- Carries a radio router (0.4 kg) and a navigation unit (0.2 kg) high in a boat's sensor tower, and ties the tower's two thin side walls together.
- Datum: inside of the back wall, on the centreline; distances forward.
- The side walls are 2 mm sheet, 135.4 mm to each side at the shelf's top face and leaning outwards below it. Their front edges are 232 mm forward. Cables rise ahead of that line.
- Router screws: 57 and 155 mm forward, 45 mm to port. Navigation unit: 67 and 145 mm forward, 55 mm to starboard. All are M4 from above, through 3 mm feet.
- Hands reach in only through a panel opening in each side wall, which at shelf height runs from about 40 to 180 mm forward.
- Salty air, constant small vibration. Four a year.

Holding nuts under the shelf through a wall opening is awkward, so it is tapped for the four M4 screws. That sets the plate at 5 mm, or 1.25 diameters of thread; the units themselves would need far less.

The plate is 232 mm deep and 270.5 mm wide. It clears each wall by 0.1 mm at its top face, where the leaning walls are closest, and is welded to both of them, ahead of and behind their openings. It ends at their front edges and leaves the cables' way open.

Three windows, each 210 mm long across the tower, take 0.34 kg out of a blank of 0.84 kg, which is worth having so high up in a boat. Between them stand two strips just under 40 mm wide, one for the fore screws and one for the aft.

The shelf is a flat laser-cut piece of 5052, tapped in a jig and painted after welding.

The model, in CadQuery:

```python
"""Radio shelf. x runs aft from the boat's stems, with the inside of the back wall at x = 2863; y runs to starboard from the centreline, and the solid's z up from the shelf's underside. TOWER_Z, UPPER_SHELF_Z and TOWER_TOP are heights above the tips of the boat's fins."""

import cadquery as cq

SIDES = (-1, 1)  # port, starboard
FIT_UP = 0.1
UNIT_EAR = 6
TOWER_Z = 1510
BACK_X = 2865
TOWER_T = 2
SHELF_PLATE_T = 5
UPPER_SHELF_Z = 2230
TOWER_TOP = 2562
TOWER_HALF, TOWER_CREASE = (173, 118), (2480, 2700)  # at the foot and at the top
SHELF_UNITS = {"Radio router": (2757, -45, (110, 85, 38)), "Navigation unit": (2757, 55, (90, 60, 30))}


def ears(units):
    """The two screws of each electrical unit."""
    return [(x + s * (size[0] / 2 - UNIT_EAR), y) for x, y, size in units.values() for s in SIDES]


def between(ends, z, low=TOWER_Z, high=TOWER_TOP):
    return ends[0] + (ends[1] - ends[0]) * (z - low) / (high - low)


def crease(z):
    return between(TOWER_CREASE, z), between(TOWER_HALF, z)


front, half = crease(UPPER_SHELF_Z)
half -= FIT_UP

shelf = (
    cq.Workplane("XY", origin=(front, 0, 0))
    .box(BACK_X - TOWER_T - FIT_UP - front, 2 * half, SHELF_PLATE_T, centered=(False, True, False))
    .edges("|Z")
    .fillet(TOWER_T + 1)
    .faces(">Z")
    .workplane(origin=(0, 0, 0))
    .pushPoints(ears(SHELF_UNITS))
    .hole(4)
)

for x, length in ((2670, 44), (2757, 54), (2836, 26)):
    window = (
        cq.Workplane("XY", origin=(x, 0, 0))
        .box(length, 210, SHELF_PLATE_T, centered=(True, True, False))
        .edges("|Z")
        .fillet(12)
    )
    shelf = shelf.cut(window)

result = shelf
```
